- Function: a horizontal arm that joins a turning hub to an upright socket on a therapy chair.
- Datum: the hub's axis, x outward, z = 0 at the hub's mid-height.
- Hub: round, 30 mm across, 40 mm high.
- Upright: tube 35 x 30 mm, corners rounded to 4 mm, the 30 mm side facing the hub, near face at x = 162.5.
- Steel plates lie above and below the arm near the hub, with faces at z = ±21.
- A 5 mm upright stop pin is fixed at x = 28.
- A latch slides 5 mm up and down through the arm: an 8 mm locking pin at x = 62 and an 8 mm stem at x = 120.
- Load: 84 N m of twist about x, and 150 N down at x = 180.
- 1,000 a year, indoors.

Twist governs here, so the arm is a closed section. Box tube in S235, 20 x 40 x 2 mm, carries 84 N m at 84,000 / (2 x 684 x 2) = 31 MPa of shear, and about 50 beside the latch's holes. The hanging 150 N adds about 12 MPa of bending at the hub.

The 40 mm height matches the hub and clears the plates by 1 mm. The weld to the hub lies in that gap above and below, so there it is ground flush. The 20 mm width leaves 5 mm on each side of the upright's face for the weld: 1 mm of flat, then the rounded corner, which is room for a 2 mm fillet.

One end is notched to the hub's 30 mm circle, so the weld follows a close joint. The other is sawn square at x = 162.5.

All holes are upright, through both 20 mm walls: 5 mm for the stop pin, and 8.1 mm at x = 62 and 120. The two walls guide the latch's pins nearly 40 mm apart, so they do not tilt and jam. About 6 mm of wall remains on each side of the large holes.

CAD program (CadQuery, mm):

```python
"""Swivel arm."""

import cadquery as cq

TUBE_R = 3
SWIVEL_REACH = 180
ARM_W, ARM_H, ARM_WALL, ARM_START = 20, 40, 2, 11
HUB_D = 30
LOCK_R = 62
LOCK_D = 8
STEM_R = 120
SWIVEL_STOP_R, SPRING_PIN_D = 28, 5
UPRIGHT = (35, 30)


def cross_bore(d, *xs):
    """Round cutters along z, right through the arm at each x."""
    return (
        cq.Workplane("XY")
        .pushPoints([(x, 0) for x in xs])
        .circle(d / 2)
        .extrude(ARM_H, both=True)
    )


def rounded_bar(width, height, corner, start, end):
    return (
        cq.Workplane("YZ")
        .workplane(offset=start)
        .rect(width, height)
        .extrude(end - start)
        .edges("|X")
        .fillet(corner)
    )


def box_tube(size, wall, corner, start, end):
    outer = rounded_bar(*size, corner, start, end)
    inner = rounded_bar(size[0] - 2 * wall, size[1] - 2 * wall, corner - wall, start, end)
    return outer.cut(inner)


ARM_END = SWIVEL_REACH - UPRIGHT[0] / 2


def make_swivel_arm():
    return (
        box_tube((ARM_W, ARM_H), ARM_WALL, TUBE_R, ARM_START, ARM_END)
        .cut(cross_bore(HUB_D, 0))
        .cut(cross_bore(SPRING_PIN_D, SWIVEL_STOP_R))
        .cut(cross_bore(LOCK_D + 0.1, LOCK_R, STEM_R))
    )


result = make_swivel_arm()
```
